A rover's front and middle right wheels hang on one beam that rocks about a pivot between them. We need that beam, two a year.

Datum: the pivot axis, and the upright plane that the pivot hub and steering servo sit against from outside.

- Pivot hub: 38 x 26 mm, M3 screws 15.5 mm ahead of and behind the axis. A fixed 12 mm boss comes through from inside; its plate is 7 mm inside the plane.
- Servo: axis 125 mm ahead, 18 mm out. M3 threads 95 and 115 mm ahead, 10 mm below and 6 mm above the pivot. The case reaches 38 mm behind its axis and 20 mm below the pivot.
- The servo's yoke sweeps 19 mm above and 23 mm below the pivot.
- Middle wheel's block: top 17 mm below the pivot; M4 screws 105 and 145 mm behind, 8 and 25 mm out.

Either tyre takes 80 N up and 40 N sideways at the ground, 183 mm below the pivot and 18 mm out. Leads of 4 mm are tied along the beam.

The servo and hub want an upright face and the block wants a level one, so a stock angle does both: 35 x 35 x 3 mm in 6063-T6, sawn to 273 mm.

The upright leg runs from 17 mm below the pivot to 18 mm above, 1 mm under the yoke's sweep. A 16 mm eye clears the 12 mm boss.

The flat leg would run into the servo, so it is milled away from 85 mm forward, 2 mm behind the case. That leaves a 32 x 3 mm strip. Twist there is 40 N x 185 mm + 80 N x 19.5 mm = 9 N m, or 93 MPa in shear against about 120 MPa at yield. The first servo holes leave only 25 mm, which brings it to 119 MPa with bending still to add: alone, the strip has no margin. So a plate of the same alloy, 61 x 32 x 3 mm, backs it on its inner side, from the front end to 60 mm ahead of the pivot and level with the top edge. The two share the twist, which halves the shear to 60 MPa. Bending, 40 N x 30 mm sideways and 80 N x 30 mm upward, adds about 20 MPa of tension; in all that is about half of yield. The plate is a piece of its own, a plain rectangle drilled through the beam's six holes there. The four servo screws hold it, as M3 x 12, with two M3 x 10 and nuts 70 mm ahead, 6 mm below and 10 mm above the pivot. This end still needs a load test. A tube would be stiffer, but it would need brackets for both wheels.

The front end stops 6 mm past the last servo hole. Holes of 3.4 mm in the flat leg take the cable ties. All holes are drilled in a jig.

CAD program (CadQuery, mm):

```python
"""Right beam. x runs to the rear, y outward, z up; the origin is on the pivot axis at the beam's back, 3 mm inside the brief's upright plane."""

import math
import cadquery as cq

STEP = 250
PIVOT_X = -125
PIVOT_Z = 183
M3 = 3.4
M4 = 4.5
ANGLE, ANGLE_T, BEAM_LOW, BEAM_TAIL, TONGUE, NOTCH = 35, 3, -17, 152, 4, 40
BEAM_EYE = 16
PIVOT_TIE = 26
SERVO_TIE = 63
BEAM_TIE_Y = 23
TAIL_WRAPS_X = (95, 134)
TAIL_LEAD_Y = 19.5
TAIL_TIE_PITCH = 8
HUB_SCREW = 15.5
BACKING_SCREWS = [(-70, z) for z in (-6, 10)]  # with the servo's screws they hold the backing plate, a piece of its own
SERVO_Z = 181
SERVO_W = 36
SERVO_HOLES = [(x, z) for x in (10, 30) for z in (-8, 8)]
BEAM_OUT = ANGLE_T + SERVO_W / 2
BLOCK_HOLES = [(x, z) for x in (-20, 20) for z in (-10, 7)]


def span(xs, ys, zs):
    """The box between two values of x, y and z, to add or subtract."""
    return (
        cq.Workplane("XY")
        .box(abs(xs[1] - xs[0]), abs(ys[1] - ys[0]), abs(zs[1] - zs[0]), centered=False)
        .translate((min(xs), min(ys), min(zs)))
    )


def beam_ties(servos):
    """Where the harness is tied to a beam: on each side of the pivot, and between it and each servo."""
    return [-PIVOT_TIE, PIVOT_TIE, *[x - math.copysign(SERVO_TIE, x) for x in servos]]


def beam_features(servos, tail=None):
    """Ends, ends of the flat leg, servo holes (x, z), block and tie holes (x, y) of a beam with steering axes at servos and a middle wheel toward tail."""
    ends = sorted([x - math.copysign(TONGUE, x) for x in servos] + ([tail * BEAM_TAIL] if tail else []))
    notches = [x - math.copysign(NOTCH, x) for x in servos]
    servo_holes = [(x - math.copysign(along, x), SERVO_Z + z - PIVOT_Z) for x in servos for along, z in SERVO_HOLES]
    block_holes = [(-tail * PIVOT_X + x, BEAM_OUT + z) for x, z in BLOCK_HOLES] if tail else []
    tie_holes = [(x, BEAM_TIE_Y) for x in beam_ties(servos)] + [(tail * TAIL_WRAPS_X[0], TAIL_LEAD_Y + s * TAIL_TIE_PITCH / 2) for s in (-1, 1) if tail]
    return ends, notches, servo_holes, block_holes, tie_holes


RIGHT_BEAM = ([-STEP - PIVOT_X], 1)


def beam(servos, tail):
    ends, notches, servo_holes, block_holes, tie_holes = beam_features(servos, tail)
    angle = span(ends, (0, ANGLE_T), (BEAM_LOW, BEAM_LOW + ANGLE)).union(
        span(ends, (0, ANGLE), (BEAM_LOW, BEAM_LOW + ANGLE_T))
    )
    for x, axis in zip(notches, servos):  # the flat leg makes way for the servo
        angle = angle.cut(span((x, axis), (0, ANGLE), (BEAM_LOW, BEAM_LOW + ANGLE_T)))
    upright_holes = (
        cq.Workplane("XZ")
        .circle(BEAM_EYE / 2)
        .pushPoints([(-HUB_SCREW, 0), (HUB_SCREW, 0), *servo_holes, *BACKING_SCREWS])
        .circle(M3 / 2)
        .extrude(-ANGLE_T)
    )
    flat_leg = cq.Workplane("XY", origin=(0, 0, BEAM_LOW + ANGLE_T))
    return (
        angle.cut(upright_holes)
        .copyWorkplane(flat_leg)
        .pushPoints(block_holes)
        .hole(M4, ANGLE_T)
        .copyWorkplane(flat_leg)
        .pushPoints(tie_holes)
        .hole(M3, ANGLE_T)
    )


result = beam(*RIGHT_BEAM)
```
